The motor in each foot of a toy robot needs its first gear. There are two feet, so 100,000 a year.

Take the motor's front face as datum. Its 2 mm knurled shaft ends 9.5 mm out, and the wall that holds the motor ends at 3 mm. The mating wheel is acetal: 28 teeth of module 0.5, 20° pressure angle, shift −0.3. It lies 4.5 to 7 mm out, on a parallel axis 9.55 mm away, and must turn 2.8 times slower than the motor.

The motor runs at 9,000 rpm with 1 mN m and reaches 1.25 mN m when the wheels jam. It starts and stops constantly, in both directions. The gear has to stay put on the shaft without glue or a screw, and it should run quietly. Grease is applied once, at assembly.

A ratio of 2.8 against 28 teeth gives 10 teeth. That few would be badly undercut, so they are shifted by +0.3, which also matches the wheel's −0.3.

Strength isn't the issue: 1.25 mN m at a 2.5 mm radius is 0.5 N on a tooth. Noise and grip on the shaft are. I choose PA6, which runs quietly against acetal and can stretch over a knurl without splitting.

The bore is 1.98 mm on the 2 mm shaft, chamfered at both ends so that it goes on straight from either side. About 1 mm of wall is left under the teeth.

The pinion is 5 mm long, twice the wheel's face. Pressed on from 3.6 to 8.6 mm, it overlaps the wheel by 0.9 mm on one side and 1.6 mm on the other, so the pressing depth isn't critical. It is a plain toothed cylinder and comes straight out of the mould.

The part in build123d (millimetres):

```python
"""Pinion. z = 0 is its end toward the motor, 3.6 mm out from the motor's front face; +z points away from the motor."""

import math
from build123d import *

PRESS = 0.04  # on the diameter, steel in plastic; this bore takes half of it
MODULE, SHIFT, BACKLASH = 0.5, 0.3, 0.1
PINION = 10
PINION_FACE = 4.5
GEAR_PIN = 2
GEAR_BORE = GEAR_PIN - PRESS / 2
X = Vector(1, 0, 0)
Z = Vector(0, 0, 1)


def sin(degrees):
    return math.sin(math.radians(degrees))


def cos(degrees):
    return math.cos(math.radians(degrees))


def polar(r, degrees):
    return r * cos(degrees), r * sin(degrees)


def turned(profile, origin, axis, toward, angle=360):
    """A profile of (radius, distance along the axis), revolved from the side toward."""
    origin = Vector(origin)
    return Solid.revolve(Face(Wire.make_polygon([origin + toward * r + axis * s for r, s in profile])), angle, Axis(origin, axis))


ORIGIN = Vector(0, 0, 0)


def toothed(count, shift):
    """The outline of a 20 degree involute gear, with a tooth on +x."""
    def involute(angle):
        return math.degrees(math.tan(angle) - angle)

    def half_tooth(r):
        width = MODULE * (math.pi / 2 + 2 * shift * math.tan(pressure)) - BACKLASH / 2
        return math.degrees(width / 2 / pitch) + involute(pressure) - involute(math.acos(min(base / r, 1)))

    pressure, pitch = math.radians(20), MODULE * count / 2
    base, root, tip = pitch * math.cos(pressure), pitch - MODULE * (1.2 - shift), pitch + MODULE * (1 + shift)
    flank, edges = (base, (base + tip) / 2, tip), []
    for middle in (360 * k / count for k in range(count)):
        rising, falling = ([polar(r, middle + way * half_tooth(r)) for r in flank] for way in (-1, 1))
        foot, heel, following = polar(root, middle - half_tooth(base)), polar(root, middle + half_tooth(base)), polar(root, middle + 360 / count - half_tooth(base))
        edges += [Edge.make_line(foot, rising[0]), Edge.make_three_point_arc(*rising), Edge.make_line(rising[-1], falling[-1]),
                  Edge.make_three_point_arc(*falling[::-1]), Edge.make_line(falling[0], heel), Edge.make_line(heel, following)]
    return Face(Wire(edges))


def shaft_bore(d, z0, z1):
    """A bore with a lead-in at each end."""
    return turned([(0, z0), (d / 2 + 0.15, z0), (d / 2, z0 + 0.3), (d / 2, z1 - 0.3), (d / 2 + 0.15, z1), (0, z1)], ORIGIN, Z, X)


with BuildPart() as part:
    extrude(toothed(PINION, SHIFT), PINION_FACE + 0.5)
    add(shaft_bore(GEAR_BORE, 0, PINION_FACE + 0.5), mode=Mode.SUBTRACT)

result = part.part
```
